The wires of a tilting sewer camera leave its pod along the pan axis. Needed, 200 times a year, is the pivot on that side, measured outward from the pod's middle.
- It must pass two small plugs one after the other, 5.7 mm across their corners.
- Pod: 10 mm bore from 15 to 24.5 mm, with an M3 set screw at 17.5 mm.
- Fork arm: shaft seal for 12 mm at 26.9 mm, then a 12 × 18 × 4 mm bearing ending at 33 mm. Its inner ring is 13.9 mm across.
- Leads bend away under a cover at 42 mm.
- Fitted from outside with the pod in place; removable to renew the seals.
- Pod and fork interior are dry; sewage stands in the gap between them.
- Side load: 300 N at worst.

The plugs decide the bore: 6.5 mm passes 5.7 mm corners with room to turn them. The rest is built in the wall that this leaves.

The pivot is turned from stainless 303, since the gap is wet, and its seats are ground. It measures 11.99 mm through bearing and seal and 9.98 mm in the pod, stepping down inward so that it slides in from outside. A 13.6 mm collar, 1.2 mm thick, stops it on the bearing's inner ring.

A 1 mm O-ring seals the pod. Its groove has an 8.4 mm root, which still leaves 0.95 mm of wall. The set screw presses on a flat 4.4 mm from the axis, with 1.15 mm of metal below. The flat is sunk, so a raised burr doesn't stop the pivot from coming out.

The groove is the weakest section. Even if the pod's wall gave no support outboard of it, 300 N × 9.8 mm = 2.9 N m would bend it to about 80 MPa. The bore's outer edge is chamfered 0.5 mm where the wires bend.

The part in CadQuery (millimetres):

```python
"""Trunnion. The camera's plugs, JST SH 3 and 4 (5.7 across their corners), pass its bore one after the other."""

import cadquery as cq

AXLE_BEARING = (12, 24, 6)
WHEEL_BEARING = (17, 30, 7)
ARM_FACE = 33
PAN_BEARING = (12, 18, 4)
TRUNNION_D = 10
TRUNNION_BORE = 6.5
TRUNNION_COLLAR_D = 13.6
TRUNNION_GROOVE_W = 1.5
TRUNNION_GROOVE_D = 8.4
TRUNNION_SEAL_Y = 22
TRUNNION_SET_Y, TRUNNION_FLAT, TRUNNION_FLAT_W = 17.5, 4.4, 3.4  # a set screw from the pod's open front locks the trunnion on a sunk flat: the screw's place, the flat's distance from the axis, its width
POD_W = 49
POD_ROOM = (30, 38, 6.5)
TIGHT_ON_SHAFT = (AXLE_BEARING, WHEEL_BEARING)  # bearings elsewhere in the product, pressed onto their shafts; the pan bearing is tight in the fork instead, and the trunnion slides into it


def journal_d(bearing):
    """k5 for an inner ring that is pressed on, g6 for one that slides."""
    return round(bearing[0] + (0.006 if bearing in TIGHT_ON_SHAFT else -0.01), 3)


TRUNNION_SEATS = [(TRUNNION_D - 0.02, POD_ROOM[0] / 2, POD_W / 2), (journal_d(PAN_BEARING), POD_W / 2, ARM_FACE)]  # in the pod, in seal and bearing: diameter, from, to


def trunnion_pin(bore, end):
    pin, r, collar, root, wall = TRUNNION_SEATS[0][0] / 2, TRUNNION_SEATS[1][0] / 2, TRUNNION_COLLAR_D / 2, TRUNNION_GROOVE_D / 2, POD_ROOM[0] / 2
    low, high = TRUNNION_SEAL_Y - TRUNNION_GROOVE_W / 2, TRUNNION_SEAL_Y + TRUNNION_GROOVE_W / 2
    half_section = [
        (bore / 2, wall), (pin - 0.4, wall), (pin, wall + 0.4),
        (pin, low), (root, low), (root, high), (pin, high),
        (pin, POD_W / 2), (r - 0.3, POD_W / 2), (r, POD_W / 2 + 0.3),
        (r, ARM_FACE), (collar, ARM_FACE), (collar, end),
        (bore / 2 + 0.5, end), (bore / 2, end - 0.5),
    ]
    flat = (
        cq.Workplane("XY", origin=(TRUNNION_FLAT, 0, TRUNNION_SET_Y))
        .box(pin, TRUNNION_D, TRUNNION_FLAT_W, centered=(False, True, True))
    )
    return (
        cq.Workplane("XZ")
        .polyline(half_section).close()
        .revolve(360, (0, 0), (0, 1))
        .cut(flat)
    )


result = trunnion_pin(TRUNNION_BORE, ARM_FACE + 1.2)
```
